Please design the strap that keeps a dispenser's spout cap from getting lost. The user pulls the cap 1.5 mm straight down with about 12 N. It must then fall away and hang clear of a 120 mm wide vessel centred under the spout.

Take the hinge pin as datum. It is 3 mm thick, horizontal, and fixed at both ends in a slot 4.8 mm wide. The cap's axis is 86 mm in front of it. The cap has an 8.0 mm neck, from 6.1 to 4.6 mm below the pin's axis, between a 9.2 mm shoulder underneath and an 8.7 mm bead above. The slot's back is a flat face 6 mm from the pin's axis, placed to stop the strap after 80° of swing.

Both joints are made by hand without tools. The strap meets splashes of acid, alcohol and bleach, and steam at 121 °C. Yearly need: 20,000.

The strap hinges at one end and buttons onto the cap at the other. PP bends enough for both snaps and withstands reagents and steam. It is moulded flat, with one slide for the eye.

The eye is 3.3 mm wide, and its mouth narrows to 2.4 mm, so it snaps over the 3 mm pin. The mouth faces down. Pulling the cap down therefore loads the closed side of the eye, and the hanging cap pulls across the mouth, not out of it.

A short leg drops from the knuckle to a strip 1.2 mm thick and 2 mm wide. The strip's underside is 6 mm below the pin's axis, so it lies flat on the slot's back at 80°. At 86 mm from the hinge, the cap's 1.5 mm pull tilts it by only 1.5/86 rad, or 1°, so it leaves the spout nearly straight.

The ring is 17 mm across. Its 8.1 mm hole turns freely on the neck but has to stretch over the 8.7 mm bead. Pulling the ring down presses it on the cap's shoulder.

The part in build123d (millimetres):

```python
"""Tether. Hinged at its origin, so that the pulled cap falls away from the spout."""

import math
from build123d import *

PLAY = 0.3  # moulded running fits, on the diameter
ARM_Z = 250
SPOUT_X = 164
CAP_NECK_R = 4
TETHER_Z, TETHER_T, TETHER_W, RING_R, KNUCKLE_R, KNUCKLE_W = 253.5, 1.2, 2, 8.5, 3.3, 4.5
COVER_H = 9.5
PIVOT_X = 78
PIVOT_D = 3
KNUCKLE_MOUTH = 2.4
PIVOT_Z = ARM_Z + COVER_H


def outline(points, on=Plane.XY):
    """A face through (x, y) or (x, y, corner radius) points."""
    clockwise = sum((b[0] - a[0]) * (b[1] + a[1]) for a, b in zip(points, (*points[1:], points[0]))) > 0
    with BuildSketch(on) as sketch:
        Polygon(*[p[:2] for p in points[::-1 if clockwise else 1]], align=None)
        for x, y, *radius in points:
            if radius:
                fillet(sketch.vertices().sort_by_distance((x, y, 0))[0], *radius)
    return sketch.sketch


def spin(*points, on=Plane.XZ, mode=Mode.ADD):
    """Revolves an outline of (radius, height) points."""
    return revolve(outline(points, on), Axis(on.origin, on.y_dir), mode=mode)


def prism(*points, half, mode=Mode.ADD):
    """Extrudes an outline of (x, z) points to both sides."""
    return extrude(outline(points, Plane.XZ.offset(-half)), 2 * half, mode=mode)


def drill(at, way, d, depth, point=False):
    """A hole with a flat floor, or with a 118 degree point beyond its depth."""
    side = Plane(at, z_dir=way).x_dir
    tip = depth + point * d / 2 / math.tan(math.radians(59))
    spin((0, 0), (d / 2, 0), (d / 2, depth), (0, tip), on=Plane(at, x_dir=side, z_dir=side.cross(Vector(way))), mode=Mode.SUBTRACT)


def both_sides(*points):
    """An outline that is symmetric about x, from its points on +y."""
    return outline([*points, *[(x, -y, *radius) for x, y, *radius in points[::-1]]])


def knuckle_eye(width=KNUCKLE_W):
    """The bore for the hinge pin, and the mouth that snaps over it."""
    half, r = KNUCKLE_MOUTH / 2, (PIVOT_D + PLAY) / 2
    with BuildPart() as part:
        Cylinder(r, width, rotation=(90, 0, 0))
        prism((-half, 0), (half, 0), (half, -r), (r, -KNUCKLE_R), (-r, -KNUCKLE_R), (-half, -r), half=width / 2)
    return part.part


reach, drop, r, heel = SPOUT_X - PIVOT_X, TETHER_Z - PIVOT_Z, (PIVOT_D + PLAY) / 2, KNUCKLE_R + 1.5
with BuildPart() as part:
    with BuildSketch(Plane.XY.offset(drop)) as flat:
        add(both_sides((heel, KNUCKLE_W / 2), (4 * KNUCKLE_R, TETHER_W / 2), (reach, TETHER_W / 2)))
        with Locations((reach, 0)):
            Circle(RING_R)
        fillet([v for v in flat.vertices() if reach / 2 < v.X < reach], 3)
    extrude(amount=TETHER_T)
    Cylinder(KNUCKLE_R, KNUCKLE_W, rotation=(90, 0, 0))
    prism((r, drop), (heel, drop), (heel, drop + TETHER_T), (KNUCKLE_R + 0.3, drop + TETHER_T, 1), (KNUCKLE_R, 0), (0, 0), (r, -KNUCKLE_R), half=KNUCKLE_W / 2)
    add(knuckle_eye(), mode=Mode.SUBTRACT)
    drill((reach, 0, drop), (0, 0, 1), 2 * CAP_NECK_R + 0.1, TETHER_T)

result = part.part
```
